A hidden leg lifts a 15 g toy robot and carries it forward at each turn of a cam shaft. Datum: cam shaft axis; inner face of the leg 5.2 mm left of the robot's centre plane.

- Eccentric: 4.6 mm across, 1.1 mm throw. Its flange leaves 1.3 mm for the leg's thickness.
- Winding shaft: 1.5 mm, turning in place 8.3 mm above; the leg may slide and turn on it.
- Motor case: side face 0.2 mm inboard, underside 7.9 mm below.
- Table: 11.2 mm below, when the body rests on its own studs. Joint play takes up to 0.3 mm of lift, and about 0.3 mm must remain.
- Centre of mass: 0.45 mm left of the centre plane. The foot should carry close to it, yet leave the right foot's space, which ends at the centre plane.
- Opening in the base: its edges lie 7.0 mm left of the centre plane, and 6.6 mm fore and aft of the cam shaft axis.
- Force on the eye up to 1.4 N.
- 100,000 a year.

An eye at the eccentric and a slot on the winding shaft are enough to turn rotation into a step: the foot lifts, swings and drops. The slot is 1.7 × 4.4 mm. The shaft moves 2.2 mm along it, and with its own 1.5 mm that takes 3.7 mm.

The pad lies 10.7 mm below the eye. At the bottom of the throw it would be 11.8 mm below the cam shaft, 0.6 mm under the table line. Play takes half and the rest lifts the body.

The shank is a flat plate, 1.2 mm thick, beside the case. At its foot it turns inboard under the motor for 4.25 mm. Only the last 1.8 mm treads, on a pad 6 mm long, so the push comes near the centre of mass. The tip stops 0.95 mm left of the centre plane.

The foot is 1.1 mm thick. It clears the case by 0.2 mm at the top of the throw, and by about 0.1 mm just beside it, where the leg leans. ABS is stiff enough for 1.4 N, and one moulding includes every feature.

The model, in CadQuery:

```python
"""Left leg. The origin is the centre of its eye, 1.1 mm from the cam shaft axis, on the inner face; y points up and z to the robot's left."""

import math
import cadquery as cq

WIND_Z = 19.5
LEAD = 0.2
PLAY = 0.1
CASE_X = 5.0
CAM_DROP = 8.3
TO_CAM = -90
THROW = 1.1
ECCENTRIC_D = 4.6
ECCENTRIC_PLAY = 0.15
LEG_X, LEG_T, LEG_RIM, SHIN_W, ANKLE = CASE_X + 2 * PLAY, 1.2, 1.2, 4.0, 3.0
GUIDE_W, GUIDE_L = 1.7, 4.4
TREAD = 0.6  # how far a pad reaches below the studs; the play of the joints takes half, the rest lifts the body
FOOT_L, FOOT_T, PAD_W, PAD_HIGH, PAD_GAP = 6.0, 1.1, 1.8, 0.4, 1.0
BALANCE_X = 0.45  # the pads lie to both sides of the centre of mass, which the knob draws to the left


def polar(r, angle):
    return cq.Vector(r * math.cos(math.radians(angle)), r * math.sin(math.radians(angle)))


WIND_AT = cq.Vector(0, 0)
CAM_AT = WIND_AT + polar(CAM_DROP, TO_CAM)
LEG_DROP = WIND_Z + CAM_AT.y - THROW + TREAD  # from a leg's eye to its pad


def level(z):
    return cq.Workplane("XY").workplane(offset=z)


def turned(profile):
    """A body of revolution about z through the (radius, z) corners of its outside."""
    points = [(0, profile[0][1]), *profile, (0, profile[-1][1])]
    return cq.Workplane("XZ").polyline(points).close().revolve(360, (0, 0), (0, 1))


def bore(d, mouth, end):
    """The tool for a hole from z = mouth to z = end, with a lead-in at its mouth."""
    return turned([(d / 2 + LEAD, mouth), (d / 2, mouth + math.copysign(LEAD, end - mouth)), (d / 2, end)])


def foot_reach(side):
    """From a shank's inner face to the tip of its foot."""
    return LEG_X - side * BALANCE_X - PAD_GAP / 2


side = 1

sole, top = PAD_HIGH - LEG_DROP, -CAM_AT.y + GUIDE_L / 2 + LEG_RIM
half = [(FOOT_L / 2, sole), (FOOT_L / 2, sole + ANKLE), (SHIN_W / 2, sole + 2 * ANKLE), (SHIN_W / 2, top - SHIN_W / 2)]

shank = (
    level(0)
    .moveTo(*half[0])
    .lineTo(*half[1])
    .lineTo(*half[2])
    .lineTo(*half[3])
    .threePointArc((0, top), (-half[3][0], half[3][1]))
    .lineTo(-half[2][0], half[2][1])
    .lineTo(-half[1][0], half[1][1])
    .lineTo(-half[0][0], half[0][1])
    .close()
    .extrude(side * LEG_T)
    .union(level(0).circle(ECCENTRIC_D / 2 + LEG_RIM).extrude(side * LEG_T))
    .edges("|Z")
    .filter(lambda e: PLAY < abs(e.Center().y) < ECCENTRIC_D)
    .fillet(LEG_RIM)
)
guide = level(0).center(0, -CAM_AT.y).slot2D(GUIDE_L, GUIDE_W, 90).extrude(side * LEG_T)
foot = level(0).center(0, sole + FOOT_T / 2).rect(FOOT_L, FOOT_T).extrude(-side * foot_reach(side))
pad = (
    level(-side * foot_reach(side))
    .center(0, sole - PAD_HIGH / 2)
    .rect(FOOT_L, PAD_HIGH)
    .extrude(side * PAD_W)
)

result = (
    shank.cut(guide)
    .cut(bore(ECCENTRIC_D + ECCENTRIC_PLAY, side * LEG_T, 0))
    .union(foot)
    .union(pad)
)
```
